Crews change batteries beside live 68 V copper bars. This part keeps their fingers off, and must not feed a fire.

Datum: middle of the deck, z up from it. M3 threads are at (±57, ±92). Bars and lugs reach z 38. The bars' central spines are 12 mm wide, along y. Battery sockets begin at y ±109 and fill x ±37 from the deck to z 30, which shuts the way in along their tabs. Their tabs, 14 mm wide, come in at x ±22, up to z 22.

Cable barrels, 9.4 mm, point sideways and end at x ±46; 8 mm cables go on from there:
- +x side: y −64 and 42 at z 20.9; y −42 and 64 at z 33.3
- −x side: y −42 and 64 at z 20.9; y −64 and 42 at z 33.3

Two 5 mm barrels, which end as far out and have 3 mm cables, leave on the −x side: y 14 at z 18.7, y −14 at z 31.1. A loose lug must not swing onto its neighbour. Cables are connected first. Yearly need: 400.

With the cables already in place, the cover has to drop over them, so every opening is a slot that runs down to the deck. That also lets the mould's core form the slots without slides. I mould it in flame-retardant PC-ABS, which insulates and stands knocks.

The box is 102 × 216 mm at its foot and 42 mm high, with 2 mm walls. That leaves 2 mm over the highest barrel and 1 mm to each battery socket. The outside leans 3° for draft.

Seven ribs hang between neighbouring lugs and keep a loose one from turning onto the next. They stop 10 mm from the middle, 4 mm clear of the spines, and are 1.1 mm thick at the tip. Draft of 0.6° a side brings them to 1.8 mm at the roof, 88% of its 2 mm, so they will leave shallow sink lines on the outer face; these cost looks, not insulation. Their roots are rounded 0.6 mm. Four feet, 2.5 mm thick, take the M3 screws outside the walls, away from the live parts.

CAD program (FreeCAD, mm):

```python
"""Bus cover. Keeps fingers off the bars while the packs are changed; a rib stands between any two lugs that lie close together."""

import math
import FreeCAD as App
import Part
from FreeCAD import Vector

CORNERS = [(-1, -1), (1, -1), (1, 1), (-1, 1)]  # front right, front left, rear left, rear right
CLEAR = {3: 3.4, 4: 4.5, 5: 5.5, 6: 6.6, 8: 9}
HEAVY_PLATE = 6.35
BUS_X = 22
BUS_RISE = 22
BUS_TAB = 88
TAB_W = 14
TAB_T = 6
BUS_NEAR = 64
BUS_FAR = 42
BUS_FEED = 14
ARM_BARREL = 9.4
FEED_BARREL = 5
GUARD_X, GUARD_Y, GUARD_H, GUARD_WALL, GUARD_DRAFT, GUARD_TAB = 51, 108, 42, 2, 3, (57, 92)  # bus cover
GUARD_BLEND = 3.5  # its edges
GUARD_RIB, GUARD_RIB_X, GUARD_RIB_Z = 1.1, 10, 8  # its ribs: thickness at the tip, inner end, lower edge
FOOT_T = 2.5
ROOT_ROUND = 0.6  # at the roots of ribs and feet


def cos(degrees):
    return math.cos(math.radians(degrees))


def tan(degrees):
    return math.tan(math.radians(degrees))


def four(x, y):
    return [(sx * x, sy * y) for sx, sy in CORNERS]


def prism(points, direction):
    return Part.Face(Part.makePolygon([*points, points[0]])).extrude(direction)


BAR_TOP = {1: BUS_RISE - TAB_T, -1: BUS_RISE + HEAVY_PLATE}  # over the deck, by pole
ARM_LUGS = [(pole, sx, sy * (BUS_NEAR if pole == -sx * sy else BUS_FAR)) for sx, sy in CORNERS for pole in (1, -1)]
FEED_LUGS = [(pole, -1, pole * BUS_FEED) for pole in (1, -1)]
GUARD_RIBS = [(sx, sy * (BUS_NEAR + BUS_FAR) / 2) for sx, sy in CORNERS] + [(-1, s * (BUS_FAR + BUS_FEED) / 2) for s in (-1, 0, 1)]


def lug_axis(pole, barrel):
    return BAR_TOP[pole] + barrel / 2 + 0.2


def guard_body(inset=0):
    """The outside of the bus cover, or with inset the room under it."""
    low, high = -inset, GUARD_H - inset

    def half(size, z):
        return size - z * tan(GUARD_DRAFT) - inset / cos(GUARD_DRAFT)

    x0, x1 = half(GUARD_X, low), half(GUARD_X, high)
    y0, y1 = half(GUARD_Y, low), half(GUARD_Y, high)
    across = prism([Vector(x, -GUARD_Y - 10, z) for x, z in ((-x0, low), (x0, low), (x1, high), (-x1, high))],
                   Vector(0, 2 * GUARD_Y + 20, 0))
    along = prism([Vector(-GUARD_X - 10, y, z) for y, z in ((-y0, low), (y0, low), (y1, high), (-y1, high))],
                  Vector(2 * GUARD_X + 20, 0, 0))
    body = across.common(along).Solids[0]
    return body.makeFillet(GUARD_BLEND - inset, [e for e in body.Edges if e.CenterOfMass.z > low + 1])


def guard_rib(side, y):
    rise = GUARD_H - GUARD_RIB_Z
    tip = GUARD_RIB / 2
    root = tip + rise * tan(0.6)
    flanks = prism([Vector(0, y - tip, GUARD_RIB_Z), Vector(0, y + tip, GUARD_RIB_Z),
                    Vector(0, y + root, GUARD_H), Vector(0, y - root, GUARD_H)],
                   Vector(side * (GUARD_X + 10), 0, 0))
    end = prism([Vector(side * (GUARD_RIB_X + rise * tan(1)), y - 5, GUARD_RIB_Z),
                 Vector(side * (GUARD_X + 5), y - 5, GUARD_RIB_Z),
                 Vector(side * (GUARD_X + 5), y - 5, GUARD_H),
                 Vector(side * GUARD_RIB_X, y - 5, GUARD_H)],
                Vector(0, 10, 0))
    return flanks.common(end).common(guard_body(GUARD_WALL / 2))


feet = []
for x, y in four(GUARD_TAB[0] - 2, GUARD_TAB[1]):
    foot = Part.makeBox(16, 14, FOOT_T, Vector(x - 8, y - 7, 0))
    feet.append(foot.makeFillet(3, [e for e in foot.Edges if abs(e.Length - FOOT_T) < 1e-6]))
holes = [Part.makeCylinder(CLEAR[3] / 2, FOOT_T + 2, Vector(x, y, -1)) for x, y in four(*GUARD_TAB)]

cover = guard_body().fuse(feet).removeSplitter()
cover = cover.cut(holes).cut(guard_body(GUARD_WALL))
cover = cover.fuse([guard_rib(side, y) for side, y in GUARD_RIBS]).removeSplitter()


def is_root(edge):
    """Whether an edge is the root of a foot on the wall, or of a rib's flank on the wall or the top."""
    c = edge.CenterOfMass
    if edge.Length <= GUARD_WALL + 1:
        return False
    if abs(c.z - FOOT_T) < 0.01 and abs(abs(c.x) - (GUARD_X - FOOT_T * tan(GUARD_DRAFT))) < 0.01:
        return True
    by_rib = edge.BoundBox.YLength < 1 and any(abs(c.y - y) < 1 for side, y in GUARD_RIBS)
    return by_rib and (abs(c.z - (GUARD_H - GUARD_WALL)) < 0.01 or abs(c.x) > GUARD_X - 10)


cover = cover.makeFillet(ROOT_ROUND, [e for e in cover.Edges if is_root(e)])

openings = []
for lugs, barrel in ((ARM_LUGS, ARM_BARREL), (FEED_LUGS, FEED_BARREL)):
    for pole, side, y in lugs:
        axis = lug_axis(pole, barrel)
        r = barrel / 2
        foot_r = r + axis * tan(1)
        left, right = Vector(0, y - r, axis), Vector(0, y + r, axis)
        arc = Part.Arc(left, Vector(0, y, axis + r), right).toShape()
        sides = Part.makePolygon([right, Vector(0, y + foot_r, 0), Vector(0, y - foot_r, 0), left])
        profile = Part.Face(Part.Wire([arc, *sides.Edges]))
        openings.append(profile.extrude(Vector(side * (GUARD_X + 1), 0, 0)))
for s in (-1, 1):  # the sockets' tabs pass through both ends
    for x in (-BUS_X, BUS_X):
        height = BUS_RISE + 0.5
        low = (TAB_W + 2) / 2
        high = low - height * tan(1)
        openings.append(prism([Vector(x - low, s * BUS_TAB, 0), Vector(x + low, s * BUS_TAB, 0),
                               Vector(x + high, s * BUS_TAB, height), Vector(x - high, s * BUS_TAB, height)],
                              Vector(0, s * (GUARD_Y - BUS_TAB + 1), 0)))
cover = cover.cut(openings).removeSplitter()

result = cover
Part.show(result)
```
